Each wheel of our rover turns on two 8 x 16 x 5 ball bearings on an 8 mm axle. Something must keep their inner rings 19 mm apart, face to face, when the M6 wheel nut is tightened; allow 3 kN for its clamp force. The inner rings are 10.6 mm outside and the outer rings 11.0 mm inside. The bore of the knuckle round it is 13.5 mm and stands still while the axle turns. Some damp gets in when wheels are changed. We fit 20 a year.

This piece carries the whole clamp force, so that none of it passes through the balls. It is a plain sleeve, turned and drilled from 303 stainless bar, which cuts freely and doesn't rust on the axle.

The length is 19 mm, with both ends faced. The outside is 10.4 mm: nearly the full face of the inner ring, yet 0.3 mm clear of the outer one, which stands still. The 8.1 mm bore slides over the axle without locating on it.

With 0.2 mm chamfers on the outer edges, each end face runs from 8.1 to 10.0 mm, or 27 mm². At 3 kN that is 110 MPa, which the steel bears without yielding, so the spacing stays as set.

The model, in build123d:

```python
"""Bearing spacer."""

import math
from build123d import *

WHEEL_BEARINGS = (15, 39)


def chamfered(profile):
    """A turned section from corners (radius, z) or (radius, z, chamfer)."""
    points = []
    for before, corner, after in zip([profile[-1], *profile], profile, [*profile[1:], profile[0]]):
        if len(corner) == 2:
            points.append(corner)
            continue
        for other in (before, after):
            share = corner[2] / math.dist(other[:2], corner[:2])
            points.append(tuple(c + (o - c) * share for c, o in zip(corner[:2], other)))
    return points


def turn(profile, place=Location(), mode=Mode.ADD):
    """Revolves a section about the z axis of a place."""
    plane = Plane(place)
    with BuildSketch(Plane(plane.origin, plane.x_dir, -plane.y_dir), mode=Mode.PRIVATE) as section:
        Polygon(*chamfered(profile), align=None)
    revolve(section.sketch, Axis(plane.origin, plane.z_dir), mode=mode)


def spacer(bore, outside, length):
    return [(bore / 2, 0), (outside / 2, 0, 0.2), (outside / 2, length, 0.2), (bore / 2, length)]


BEARING_SPACER = spacer(8.1, 10.4, WHEEL_BEARINGS[1] - WHEEL_BEARINGS[0] - 5)
profile = BEARING_SPACER

with BuildPart() as piece:
    turn(profile)

result = piece.part
```
